Worn on the right forearm, this frame joins a motor housing to a hinge beside the index knuckle and supports the palm. With x forward along the forearm's axis, y to the thumb and z up: the forearm has a radius of 34 mm plus a 3 mm liner; the housing sits flat at z 43 on M3 screws at (49, -14), (49, 28.5), (97, -14) and (97, 10); the hinge axis is at x 273, z -6, in a 10 x 19 x 7 bearing between y 44 and 51, beside which an 18 mm collar turns with the fingers from y 53.5 to 55, with the finger lever beyond it; the palm's 5 mm pad lies on z -19, and a thumb rest, adjustable across the palm, hangs from an M3 screw at (243, 24). A push rod at y 63 forces housing and hinge apart with up to 110 N; skin is close everywhere, and 100 are made a year.

The rod runs outside the frame, so its 110 N bends and twists whatever joins housing to hinge. Stiffness matters most, because any give is lost from the finger movement.

The shape is fitted to an arm and has no common draw direction, so it is sintered PA12 in one piece. A 3 mm saddle lies over the top of the forearm. On the thumb side a 12 mm spine grows from it and runs on as a rail to the hinge boss. Under the housing, a buttress ties the spine's root to the housing's seat, so the thin saddle is not left to carry the bending. I estimate at most 29 MPa, in the web of the palm plate, to be tested.

The palm plate is 6 mm thick with 2 mm rounded edges and ends 19 mm behind the hinge axis, so the fingers can close. Below it an 8 x 18 mm key guides the thumb rest and keeps it from turning. The bearing's seat is reamed to 19.05 mm, which leaves room for adhesive.

The thumb's root and the index knuckle lie close to the web's ends at x 220 and 251 and to the hinge boss's rim at y 43, and would rub on square edges there. So the web's exposed edges are rounded by 2 mm and the boss's rim by 1 mm. The web's rounded ends, and its faces 0.05 mm inside the plate's, take 7% off its section modulus, which the 29 MPa include.

CAD program (FreeCAD, mm):

```python
"""Splint."""

import math
import FreeCAD as App
import Part
from FreeCAD import Vector

CLEAR = {2: 2.4, 3: 3.4, 4: 4.5, 5: 5.5, 6: 6.6}
LEAD_IN = 0.3
LIP_BORE = 16
FOREARM_R = 34
LINER_T, SPLINT_T = 3, 3
SADDLE = [(-75, 28, 72), (-62, 19, 82), (-40, 15, 97), (-18, 14, 114), (0, 14, 140), (12, 14, 172), (26, 14, 188), (44, 15, 191), (60, 19, 188), (75, 28, 178)]  # angle from the top, rear and front edge
SPINE_X, SPINE_R, SPINE_T, SPINE_ANGLES = (88, 105, 125, 183), 43.5, 12, (37, 53, 69)  # a rib on the saddle's thumb side, which runs on as the rail
SPINE_ROOT = (41, 7.5, (29, 45, 61))  # its radius, thickness and angles under the housing
BUTTRESS_X, BUTTRESS_Y, BUTTRESS_FOOT = 78, 32, 20  # ties that root to the housing's seat, so the rod's reaction does not bend the thin saddle
RAIL = [(198, 12, (27, 32), (36, 24), (42, 12)), (218, 12, (35, 22), (42, 11), (44.5, 0)),
        (243, 11, (47, 8), (48.5, -2), (48.5, -12)), (266, 9, (48.3, 0), (48.5, -6), (48.3, -12))]  # x, thickness and three points of each section
KNUCKLE_AXIS = (273, -6)
BOSS_Y = (43, 53)
BOSS_R = 12.5
BOSS_LIP, WEB_X, WEB_INSIDE, KNUCKLE_SEAT = 2, 220, 45, 19.05  # the seat is reamed 3/4 inch, which leaves room for adhesive
COLLAR_RELIEF = (10, 14, 2)  # two radii and the height of a shallow cone that keeps the rail off the turning collar
PALM_X = (212, 254)
PALM_Y = (-34, 40)
PALM_Z = -19
PALM_T = 6
SKIN_EDGE, RIM_EDGE = 2, 1  # roundings beside the skin: palm plate and web, and the boss's inner rim
WEB_INSET = 0.05  # the web's faces lie this far inside the palm plate's, so that their roundings cross cleanly
THUMB_SCREW = (243, 24)
THUMB_KEY = (8, 18)
THUMB_KEY_H = 3.5
BARREL_AT = (73, 0, 55)
FLOOR_Z = -12
HOUSING_SCREWS = [(-24, -14), (-24, 28.5), (24, -14), (24, 10)]
X, Y, Z = Vector(1, 0, 0), Vector(0, 1, 0), Vector(0, 0, 1)


def polar(r, angle, about=(0, 0)):
    return about[0] + r * math.cos(math.radians(angle)), about[1] + r * math.sin(math.radians(angle))


def polygon(corners):
    """A face through (point, corner radius)."""
    bends = []
    for k, (p, r) in enumerate(corners):
        back = (corners[k - 1][0] - p).normalize()
        ahead = (corners[(k + 1) % len(corners)][0] - p).normalize()
        half = back.getAngle(ahead) / 2
        start, end = p + back * (r / math.tan(half)), p + ahead * (r / math.tan(half))
        middle = p + (back + ahead).normalize() * (r / math.sin(half) - r)
        bends.append((start, middle, end))
    edges = []
    for k, (start, middle, end) in enumerate(bends):
        edges.append(Part.LineSegment(bends[k - 1][2], start).toShape())
        if corners[k][1]:
            edges.append(Part.Arc(start, middle, end).toShape())
    return Part.Face(Part.Wire(edges))


def block(xs, ys, zs, r):
    """A box with rounded upright edges."""
    corners = [(xs[0], ys[0]), (xs[1], ys[0]), (xs[1], ys[1]), (xs[0], ys[1])]
    return polygon([(Vector(x, y, zs[0]), r) for x, y in corners]).extrude(Z * (zs[1] - zs[0]))


def arc_slot(x, width, *points):
    """The outline of a round-ended slot along an arc through three points (y, z), which runs clockwise."""
    a, b, c = [Vector(x, *p) for p in points]
    centre = Part.Circle(a, b, c).Center
    out_a, out_b, out_c = [(p - centre).normalize() * (width / 2) for p in (a, b, c)]
    tip_a = a + Vector(0, -out_a.z, out_a.y)
    tip_c = c + Vector(0, out_c.z, -out_c.y)
    arcs = [Part.Arc(a + out_a, b + out_b, c + out_c), Part.Arc(c + out_c, tip_c, c - out_c),
            Part.Arc(c - out_c, b - out_b, a - out_a), Part.Arc(a - out_a, tip_a, a + out_a)]
    return Part.Wire([arc.toShape() for arc in arcs])


def boss(d, at, way, length):
    return Part.makeCylinder(d / 2, length, at, way)


def on_arm(r, angle, along=0):
    """(y, z) on a circle round the forearm's axis, by the angle from the top toward the thumb side, and on along its tangent."""
    return polar(along, -angle, polar(r, 90 - angle))


def x_at(curve, v):
    """Where a saddle edge crosses v on the flat blank."""
    low, high = curve.FirstParameter, curve.LastParameter
    for _ in range(60):
        middle = (low + high) / 2
        if curve.value(middle).y < v:
            low = middle
        else:
            high = middle
    return curve.value(low).x


def saddle(r, t):
    """The sheet round the forearm, with a short flat at each end."""
    first, last = SADDLE[0], SADDLE[-1]
    v = lambda angle: math.radians(angle - first[0]) * (r + t / 2)
    curves = []
    for k in (1, 2):
        curve = Part.BSplineCurve()
        curve.interpolate([Vector(row[k], v(row[0]), 0) for row in SADDLE])
        curves.append(curve)

    steps, sections = 20, []
    for k in range(steps + 1):
        angle = first[0] + (last[0] - first[0]) * k / steps
        x0, x1 = [x_at(curve, v(angle)) for curve in curves]
        low, high = on_arm(r - 1, angle), on_arm(r + t + 1, angle)
        sections.append(Part.makePolygon([Vector(x0, *low), Vector(x1, *low), Vector(x1, *high), Vector(x0, *high), Vector(x0, *low)]))
    outline = Part.makeLoft(sections, True, False, False, 8)

    low, high = on_arm(r, first[0]), on_arm(r + t, first[0])
    strip = Part.makePolygon([Vector(-300, *low), Vector(300, *low), Vector(300, *high), Vector(-300, *high), Vector(-300, *low)])
    bend = Part.Face(strip).revolve(Vector(0, 0, 0), Vector(-1, 0, 0), last[0] - first[0])

    flats = []
    for (angle, x0, x1), along in ((first, -3), (last, 3)):
        root, tip = on_arm(r, angle), on_arm(r, angle, along)
        flat = Part.makePolygon([Vector(x0, *root), Vector(x0 + 4, *tip), Vector(x1 - 6, *tip), Vector(x1, *root), Vector(x0, *root)])
        flats.append(Part.Face(flat).extrude(Vector(0, *on_arm(t, angle))))
    return bend.common(outline).fuse(flats).removeSplitter()


UNDER_PALM = PALM_Z - PALM_T
THUMB_SEAT = UNDER_PALM - THUMB_KEY_H

inside, (bx, _, bz), (kx, kz) = FOREARM_R + LINER_T, BARREL_AT, KNUCKLE_AXIS
rear, front = bx - 28, bx + 28
floor = bz + FLOOR_Z

part = block((rear, front), (-20, 16), (30, floor), 5)
part = part.fuse(block((BUTTRESS_X, front), (0, BUTTRESS_Y), (BUTTRESS_FOOT, floor), 5)).removeSplitter()
part = part.fuse([boss(10, Vector(bx + x, y, 20), Z, floor - 20) for x, y in HOUSING_SCREWS]).removeSplitter()
part = part.cut(boss(2 * inside + SPLINT_T, Vector(0, 0, 0), X, 200))
part = part.fuse(saddle(inside, SPLINT_T)).removeSplitter()

root, spine = [(t, *[on_arm(r, angle) for angle in angles]) for r, t, angles in (SPINE_ROOT, (SPINE_R, SPINE_T, SPINE_ANGLES))]
rib = Part.makeLoft([arc_slot(x, *row) for x, row in zip(SPINE_X, (root, root, spine, spine))], True, True)
part = part.fuse(rib).removeSplitter()
rail = Part.makeLoft([arc_slot(*row) for row in [(SPINE_X[-1], *spine), *RAIL]], True, False, False, 8)
part = part.fuse(rail).removeSplitter()

hinge = boss(2 * BOSS_R, Vector(kx, BOSS_Y[0], kz), Y, BOSS_Y[1] - BOSS_Y[0])
hinge = hinge.makeFillet(RIM_EDGE, [e for e in hinge.Edges if e.CenterOfMass.y < BOSS_Y[0] + 0.01])
part = part.fuse(hinge).removeSplitter()

palm = block(PALM_X, PALM_Y, (UNDER_PALM, PALM_Z), 14)
palm = palm.makeFillet(SKIN_EDGE, [e for e in palm.Edges if abs(e.CenterOfMass.z - (UNDER_PALM + PALM_Z) / 2) > 1])
part = part.fuse(palm).removeSplitter()

inner, outer = PALM_Y[1] - 16, BOSS_Y[1] - 1
low, high = UNDER_PALM + WEB_INSET, PALM_Z - WEB_INSET
web_front = PALM_X[1] - SKIN_EDGE - 1
corners = [(inner, low, 0), (outer, low, 9), (outer, kz, 0), (WEB_INSIDE, kz, 0), (WEB_INSIDE, high, 4), (inner, high, 0)]
web = polygon([(Vector(WEB_X, y, z), r) for y, z, r in corners]).extrude(X * (web_front - WEB_X))
# rear end, front end and the top edges along x
web = web.makeFillet(SKIN_EDGE, [e for e in web.Edges
                                 if abs(e.CenterOfMass.x - (WEB_X + web_front) / 2) > 1 or e.CenterOfMass.z > kz - 0.01])
part = part.fuse(web).removeSplitter()

knuckle = Vector(kx, BOSS_Y[0], kz)
seat_depth = BOSS_Y[1] - BOSS_Y[0] - BOSS_LIP
lead_in_r = KNUCKLE_SEAT / 2 + LEAD_IN
cuts = [
    boss(KNUCKLE_SEAT, knuckle, Y, seat_depth),
    Part.makeCone(lead_in_r, 0, lead_in_r, knuckle, Y),
    Part.makeCone(KNUCKLE_SEAT / 2, 0, 0.3 * KNUCKLE_SEAT, knuckle + Y * seat_depth, Y),  # the drill's point
    boss(LIP_BORE, knuckle, Y, 12),
    Part.makeCone(*COLLAR_RELIEF, Vector(kx, BOSS_Y[1], kz), Y),
]
for x, y in HOUSING_SCREWS:
    cuts.append(boss(CLEAR[3], Vector(bx + x, y, 10), Z, 40))
    cuts.append(boss(6.4, Vector(bx + x, y, 10), Z, floor - 13))
for tool in cuts:
    part = part.cut(tool)

(tx, ty), (key_w, key_h) = THUMB_SCREW, THUMB_KEY
key = block((tx - key_w / 2, tx + key_w / 2), (ty - key_h / 2, ty + key_h / 2), (THUMB_SEAT, UNDER_PALM), 1)
part = part.fuse(key).removeSplitter()
part = part.cut(boss(4, Vector(tx, ty, THUMB_SEAT), Z, PALM_Z - THUMB_SEAT))

result = part.removeSplitter()
Part.show(result)
```
